- Holds two air grippers side by side on a robot's tool face. Datum: the centre of that face.
- Tool face: 50 mm across, four M6 on 40 from 0°. A 25 mm plug stands 4 mm proud, and a 6 mm dowel 5 mm proud at 45°.
- Grippers: centres at y ±138, on the side away from the robot. Each is 90 mm across, weighs 1 kg and has three M6 threads on 68, the first at 90°, open toward this part.
- One gripper may hold 5 kg, centred 100 mm in front of the tool face, while the other is empty. The robot turns them any way up.
- A hose clip needs an M6 thread at (−22, 50).
- Its own mass comes off the payload. Sag at the grippers should stay below 0.05 mm.
- People handle it during changeovers, among coolant and chips.
- 400 a year.

A flat bar does this job, so I mill it from 6061-T6 plate, 14 mm thick. The ends are 90 mm wide and rounded to suit the grippers. Between them the bar narrows to 64 mm, which still covers the 50 mm tool face and saves weight. It comes to about 1 kg.

With 6 kg on one end, the free length from the tool face's rim is 113 mm. The sag is 59 × 113³/(3 × 69,000 × 14,600) = 0.03 mm; in the worst tilt the load's overhang makes it about 0.04 mm. Stiffness sets the thickness.

A 25 mm bore, 4.5 mm deep, centres the bar on the plug, and a reamed hole takes the dowel, so it goes back in the same place. The bore leaves 0.5 mm of room beyond the plug's 4 mm: in a bore just 4 mm deep, a plug that stands even 0.1 mm too far out would keep the bar off the tool face, and the bar could rock. The grippers' screws pass through from the robot's side. The whole rim has a 0.5 mm chamfer, because hands hold it there.

CAD program (build123d, mm):

```python
"""Gripper bar."""

import math
from collections import namedtuple
from build123d import *

Cut = namedtuple("Cut", "kind side top depth d points")


def polar(radius, angle, centre=(0, 0)):
    return (centre[0] + radius * math.cos(math.radians(angle)), centre[1] + radius * math.sin(math.radians(angle)))


def circle_of(pcd, count, first=0, centre=(0, 0)):
    return tuple(polar(pcd / 2, first + 360 * k / count, centre) for k in range(count))


def oblong(u0, u1, v0, v1, radius=0):
    return [(u0, v0, radius), (u1, v0, radius), (u1, v1, radius), (u0, v1, radius)]


def swung(corners, angle, centre=(0, 0)):
    """The outline turned about its origin, which then lies at centre."""
    return [(*polar(c[1], angle + 90, polar(c[0], angle, centre)), *c[2:]) for c in corners]


def bends(corners):
    """For each corner: its point, its radius, and the ways to the corner before and the corner after."""
    points = [Vector(*c[:2]) for c in corners]
    for k, p in enumerate(points):
        yield p, (*corners[k], 0)[2], (points[k - 1] - p).normalized(), (points[(k + 1) % len(points)] - p).normalized()


def inset(corners, wall):
    """An anticlockwise outline, moved inward all round."""
    moved = []
    for p, radius, back, on in bends(corners):
        sine = on.cross(back).Z
        q = p + (back + on) * (wall / sine)
        moved.append((q.X, q.Y, radius and max(radius - math.copysign(1, sine) * wall, 3)))
    return moved


def sign(side):
    return 1 if side[0] == "+" else -1


def bored(side, top, bottom, d, at=(0, 0), kind="seat"):
    """A "seat" is an H7 bore with a lead-in; a "pocket" only gives room."""
    return Cut(kind, side, top, abs(top - bottom), d, (at,))


def tapped(side, top, size, points, depth=None):
    return Cut("tap", side, top, depth or 2 * size, size, points)


def cleared(side, top, depth, size, points):
    return Cut("drill", side, top, depth, CLEARANCE[size], points)


PITCH = {3: 0.5, 4: 0.7, 5: 0.8, 6: 1, 8: 1.25, 10: 1.5, 12: 1.75, 16: 1.5}  # M16 is the fine thread of a panel socket
CLEARANCE = {3: 3.4, 4: 4.5, 5: 5.5, 6: 6.6, 8: 9, 10: 11, 12: 13.5, 16: 22}
DRAFT = 1
LEAD_IN = 0.5
EDGE_BREAK, EDGE_ASIDE = 0.5, 1  # the chamfer on a cut edge that a hand meets, and how far the cutter's point runs beside that edge
TOOL_BOLTS, TOOL_DOWEL = circle_of(40, 4), [polar(20, 45)]  # ISO 9409-1-40-4-M6
CHUCK_Y = 138
BAR_T = 14
BAR_HALF = 32
CHUCKS = [(0, -CHUCK_Y), (0, CHUCK_Y)]
BAR = [(s * x, s * y, r) for s in (1, -1) for x, y, r in ((45, -183, 44), (45, -110, 20), (BAR_HALF, -90, 20), (BAR_HALF, 90, 20), (45, 110, 20), (45, 183, 44))]
CHUCK_BOLTS, BAR_CLIP = circle_of(68, 3, 90), (-22, 50)
BAR_CUTS = {
    "centring bore": bored("-Z", 0, 4.5, 25),  # the plug stands 4 proud, and must not reach the floor
    "dowel": Cut("ream", "-Z", 0, 7, 6, TOOL_DOWEL),
    "screw holes": cleared("-Z", 0, BAR_T, 6, [*TOOL_BOLTS, *(p for c in CHUCKS for p in swung(CHUCK_BOLTS, 0, c))]),
    "clip screw": tapped("-Z", 0, 6, [BAR_CLIP], BAR_T),
}


def level(axis, at):
    return {"X": Plane.YZ.offset(at), "Y": Plane.XZ.offset(-at), "Z": Plane.XY.offset(at)}[axis]


def spot(axis, at, point):
    return level(axis, at).from_local_coords(tuple(point[:2]))


def toward(side):
    return Vector(*(sign(side) * (side[1] == axis) for axis in "XYZ"))


def facing(side, at, point=(0, 0), turn=0):
    """A place on a level whose z points to that side."""
    return Location(Plane(spot(side[1], at, point), level(side[1], 0).x_dir, toward(side))) * Rot(0, 0, turn)


def arcs(corners):
    """Start, middle and end of each corner's round."""
    for p, radius, back, on in bends(corners):
        half = math.radians(back.get_angle(on)) / 2
        leg = radius / math.tan(half)
        yield p + back * leg, p + (back + on).normalized() * (radius / math.sin(half) - radius), p + on * leg


def outline(plane, shape, at=(0, 0)):
    """The sketch of a list of corners, or of a diameter."""
    with BuildSketch(plane) as sketch:
        if isinstance(shape, list):
            rounds = list(arcs(shape))
            with BuildLine():
                for k, (start, middle, end) in enumerate(rounds):
                    Line(rounds[k - 1][2], start)
                    if (end - start).length > 0:
                        ThreePointArc(start, middle, end)
            make_face()
        else:
            with Locations(tuple(at[:2])):
                Circle(shape / 2)
    return sketch.sketch


def prism(axis, start, end, shape, at=(0, 0)):
    with BuildPart() as part:
        extrude(outline(level(axis, start), shape, at), end - start, dir=toward("+" + axis))
    return part.part


def drafted(axis, start, end, shape, at=(0, 0), edge=0, angle=DRAFT):
    """A prism that narrows from the parting at start, with a round edge at its end."""
    pull = toward("+" + axis) * math.copysign(1, end - start)
    with BuildPart() as part:
        extrude(outline(level(axis, start), shape, at), abs(end - start), dir=pull)
        walls = [f for f in part.faces() if abs(f.normal_at().dot(pull)) < 0.5]
        draft(walls, Plane(level(axis, start).origin, z_dir=pull), angle)
        if edge:
            fillet(part.faces().sort_by(Axis((0, 0, 0), pull))[-1].edges(), edge)
    return part.part


def spun(axis, corners, at=(0, 0)):
    """An outline of (radius, level) revolved about an axis."""
    place = Plane(facing("+" + axis, 0, at))
    with BuildPart() as part:
        revolve(outline(Plane(place.origin, place.x_dir, -place.y_dir), corners), Axis(place.origin, place.z_dir))
    return part.part


def cutters(cut):
    """The solids that a cut takes away."""
    axis, out = cut.side[1], sign(cut.side)
    top, floor, r = cut.top, cut.top - out * cut.depth, cut.d / 2
    if cut.kind in ("face", "shelf"):
        return [prism(axis, top, floor, cut.points)]
    if cut.kind == "slot":
        a, b = (Vector(*p) for p in cut.points)
        with BuildPart() as slot:
            with BuildSketch(level(axis, top)):
                SlotCenterPoint((a + b) / 2, b, cut.d)
            extrude(amount=cut.depth, dir=-toward(cut.side))
        return [slot.part]
    if cut.kind == "rim" and cut.d:
        return [spun(axis, [(r - EDGE_BREAK, top), (r + EDGE_ASIDE, floor), (r + EDGE_ASIDE + cut.depth, top)], cut.points[0])]
    if cut.kind == "rim":
        with BuildPart() as rim:
            add(prism(axis, top, floor, inset(cut.points, -2 * EDGE_ASIDE)))
            add(drafted(axis, floor, top, inset(cut.points, -EDGE_ASIDE), angle=45), mode=Mode.SUBTRACT)
        return [rim.part]
    if cut.kind == "mouth":
        return [drafted(axis, top, floor, inset(cut.points, -EDGE_BREAK), angle=45)]
    if cut.kind == "edge":
        a, b = (spot(axis, top, p) for p in cut.points)
        with BuildPart() as vee:
            with BuildSketch(Plane(a, toward(cut.side), b - a)):
                RegularPolygon(cut.depth, 4)
            extrude(amount=(b - a).length)
        return [vee.part]
    if cut.kind in ("back", "spigot"):  # the far side of a flange, or the outside of a neck, in to d
        return [spun(axis, oblong(r, r + 18, top, floor), cut.points[0])]
    wall = [(r, top), (r, floor)]
    if cut.kind == "seat":
        wall = [(r + LEAD_IN, top), (r, top - out * LEAD_IN), (r, floor)]
    elif cut.kind == "tap":
        wall += [(tap_drill(cut.d) / 2, floor), (tap_drill(cut.d) / 2, floor - out * 4 * PITCH[cut.d])]
    elif cut.kind == "ream":
        wall += [(r - 0.1, floor), (r - 0.1, floor - out)]
    tool = spun(axis, [(0, top), *wall, (0, wall[-1][1])])
    return [Pos(spot(axis, 0, p)) * tool for p in cut.points]


def machine(cuts):
    add([tool for cut in cuts.values() for tool in cutters(cut)], mode=Mode.SUBTRACT)


def machine_at(places, *cuts):
    """Cuts that slant: each is given from its own place."""
    add([place * tool for place in places for cut in cuts for tool in cutters(cut)], mode=Mode.SUBTRACT)


def tap_drill(size):
    return round(size - PITCH[size] + 0.01, 1)


def casting(skin, rooms, cuts, slanted=()):
    """A casting is its skin, less its cored or moulded rooms, less what is machined."""
    with BuildPart() as part:
        add(skin)
        for room in rooms:
            add(room, mode=Mode.SUBTRACT)
        machine(cuts)
        for holes in slanted:
            machine_at(*holes)
    return part.part


def rim_chamfered(blank):
    """A flat piece that is too long to tumble has its rim chamfered on both faces."""
    with BuildPart() as part:
        add(blank)
        chamfer([edge for face in part.faces().filter_by(Axis.Z) for edge in face.outer_wire().edges()], EDGE_BREAK)
    return part.part


blank = rim_chamfered(prism("Z", 0, BAR_T, BAR))
cuts = BAR_CUTS

result = casting(blank, [], cuts)
```
